- Hangs an action camera under a drone and holds its tilt, which is set by hand from level to 70° down.
- Datum: the fork's seat under a 1.9 mm carrier plate, z = 0, with 3.3 mm holes 9.5 mm ahead of and behind the centre.
- The ground is 119 mm below. The camera reaches 55 mm from its pivot and must stay 30 mm clear at any tilt.
- Camera: two fingers, 3 mm thick, 6.2 mm between centres, rounded to 7.5 mm radius, with a 5.3 mm hole.
- An M5 thumb screw with a 10 mm collar, and an M5 nut 8 mm across flats and 4.7 mm high. The nut must not fall out or turn when the camera is off.
- Load: 100 g at 3 g, 31 mm from the pivot.
- 10,000 a year, flown outdoors.

Friction has to hold 0.1 x 9.81 x 3 x 0.031 = 0.09 N m. With four rubbing faces at about 5 mm radius and a friction of 0.25, that takes 18 N of clamping, which a thumb screw gives easily if the prongs can close. So the slots run up to z = -14.5, well past the fingers' tops at -22, and leave the prongs free to bend.

Glass-filled polyamide is stiff but still lets them flex, and a mould forms the slots, the nut's pocket and the screw bosses together.

The pivot is at z = -29.5. That leaves 119 - 29.5 - 55 = 34.5 mm to the ground. Three prongs enclose the fingers in drafted gaps, 3.05 mm wide at the fingers' tops.

A boss on one side holds the nut in a hexagonal pocket, where six small ribs crush and keep it in. An M5 nut may measure as little as 7.78 mm across its flats, and ribs 7.85 mm across would let such a nut drop out. So they stand 7.65 mm across at the pocket's floor and, with their draft, 7.72 mm near its mouth, which grips the smallest nut by 0.13 to 0.06 mm and still takes one of 8 mm. The neck is hollow with 2 mm walls, which lets it cool more evenly. Two bosses in it take 2.9 x 9.5 mm tapping screws. If the slots stopped at z = -14.5 there too, a lump about 6 mm thick under each boss would sink or form voids. So they run on up to z = -10.6 wherever they lie more than 8.1 mm ahead of or behind the centre; that leaves 2 mm under the pockets beside the bosses and 2 mm next to the hollow, and the webs beside the slots are little thicker than the 3 mm prongs. The thickest place left is at the seat, between each screw and the neck's end: about 4 mm, tapering to 2 mm at the foot of the pilot hole.

The model, in CadQuery:

```python
"""Camera fork."""

import math
import cadquery as cq

DRAFT = 1  # of moulded walls that name no other
LEAD_IN = 0.3
FORK_DROP = 29.5
FORK_TOP_L = 30
FORK_NECK = 14.5
FORK_WALL = 2
FORK_SCREW_X = 9.5
FORK_W = 15.8
PRONG_R = 7.5
FINGER_PITCH = 6.2
FINGER_GAP = 3.05
PIVOT_D = 5.3
NUT_BOSS_D, NUT_BOSS_L, PIVOT_NUT = 12.6, 4, (8, 4.7)
CRUSH_RIB_D, CRUSH_ACROSS = 1, 7.65  # six ribs keep the nut in its pocket, even the smallest, 7.78 across its flats
FORK_PILOT = (2.45, 8.6)
THUMB_COLLAR = (10, 26)


def slope(height, angle=DRAFT):
    return height * math.tan(math.radians(angle))


def rod(diameter, start, end, angle):
    """A round rod between two heights; it narrows from the first to the second."""
    length = abs(end - start)
    return cq.Solid.makeCone(diameter / 2, diameter / 2 - slope(length, angle), length, cq.Vector(0, 0, start), cq.Vector(0, 0, end - start))


def slab(length, width, radius, start, end, angle=DRAFT):
    """A block with rounded corners from one height to another, narrowing on the way."""
    inset = slope(abs(end - start), angle)
    outline = cq.Sketch().rect(length, width).vertices().fillet(radius)
    narrowed = cq.Sketch().rect(length - 2 * inset, width - 2 * inset).vertices().fillet(radius - inset)
    return (
        cq.Workplane("XY", origin=(0, 0, start))
        .placeSketch(outline, narrowed.moved(cq.Location(cq.Vector(0, 0, end - start))))
        .loft(ruled=True)
    )


def turned(point, angle):
    c, s = math.cos(math.radians(angle)), math.sin(math.radians(angle))
    return (point[0] * c - point[1] * s, point[0] * s + point[1] * c)


FORK_SCREWS = [(FORK_SCREW_X, 0), (-FORK_SCREW_X, 0)]
FORK_CHEEK = FORK_W / 2 - slope(FORK_DROP - THUMB_COLLAR[0] / 2, 0.5)  # where the thumb screw's collar bears
AT_PIVOT = cq.Location(cq.Vector(0, 0, -FORK_DROP), cq.Vector(1, 0, 0), 90)  # its z runs along the pivot, toward the nut


def fork_hollows():
    """The room in the neck, round two bosses, and their pilot holes."""
    inside, floor = FORK_W - 2 * FORK_WALL, FORK_WALL - FORK_NECK
    hollows = [slab(2 * FORK_SCREW_X - 6.4, inside, 1.5, 0, floor)]
    for x, y in FORK_SCREWS:
        hollows.append(cq.Workplane(obj=rod(FORK_PILOT[0], 0, -FORK_PILOT[1], 0.5)).translate((x, y, 0)))
        for side in (1, -1):
            hollows.append(slab(4.4, 2.6, 0.8, 0, -FORK_PILOT[1]).translate((x, side * 4.45, 0)))
    return hollows


def finger_slots():
    """The slots between the prongs. Beyond the hollow's walls they run higher, so that no lump is left under the screw bosses."""
    slot = slab(FORK_TOP_L, FINGER_GAP + 2 * slope(2 * PRONG_R + 1, 0.5), 0.5, -FORK_DROP - PRONG_R - 1, -FORK_PILOT[1] - FORK_WALL, 0.5)
    slot = slot.cut(slab(2 * FORK_SCREW_X - 6.4 + 2 * FORK_WALL, FORK_W, 1, 0, -FORK_NECK))  # the hollow with its walls and floor
    return [slot.translate((0, side * FINGER_PITCH / 2, 0)) for side in (1, -1)]


def pivot_hollows():
    """The pivot's hole, and the nut's pocket with a crush rib on each flat."""
    mouth = FORK_CHEEK + NUT_BOSS_L
    across = PIVOT_NUT[0] + 0.24
    to_corners = 1 / math.cos(math.radians(30))
    rib = cq.Workplane(obj=rod(CRUSH_RIB_D, FORK_CHEEK, mouth, 0.5)).edges(">Z").chamfer(LEAD_IN).val()
    ribs = (
        cq.Workplane("XY")
        .polarArray((CRUSH_ACROSS + CRUSH_RIB_D) / 2, 30, 360, 6)
        .eachpoint(lambda loc: rib.moved(loc))
    )
    pocket = (
        cq.Workplane("XY", origin=(0, 0, mouth))
        .polygon(6, across * to_corners)
        .workplane(offset=-NUT_BOSS_L)
        .polygon(6, (across - 2 * slope(NUT_BOSS_L)) * to_corners)
        .loft(ruled=True)
        .cut(ribs)
    )
    hole = rod(PIVOT_D + 0.2, FORK_CHEEK, -FORK_W / 2, 0.5)
    return [cq.Workplane(obj=shape.moved(AT_PIVOT)) for shape in (hole, pocket.val())]


lean = math.degrees(math.acos(PRONG_R / math.hypot(FORK_TOP_L / 2, FORK_DROP))) - math.degrees(math.atan2(FORK_DROP, FORK_TOP_L / 2))
x, z = turned((PRONG_R, 0), -lean)
profile = (
    cq.Workplane("XZ")
    .moveTo(x, z - FORK_DROP)
    .lineTo(FORK_TOP_L / 2, 0)
    .lineTo(-FORK_TOP_L / 2, 0)
    .lineTo(-x, z - FORK_DROP)
    .threePointArc((0, -FORK_DROP - PRONG_R), (x, z - FORK_DROP))
    .close()
    .extrude(FORK_W, both=True)
)

fork = slab(FORK_TOP_L + 4, FORK_W, 1, 0, -FORK_DROP - PRONG_R - 1, 0.5).intersect(profile)
for slot in finger_slots():
    fork = fork.cut(slot)
nut_boss = rod(NUT_BOSS_D, FORK_CHEEK - 0.5, FORK_CHEEK + NUT_BOSS_L, DRAFT)
fork = fork.union(cq.Workplane(obj=nut_boss.moved(AT_PIVOT)))
for hollow in fork_hollows() + pivot_hollows():
    fork = fork.cut(hollow)

result = fork
```
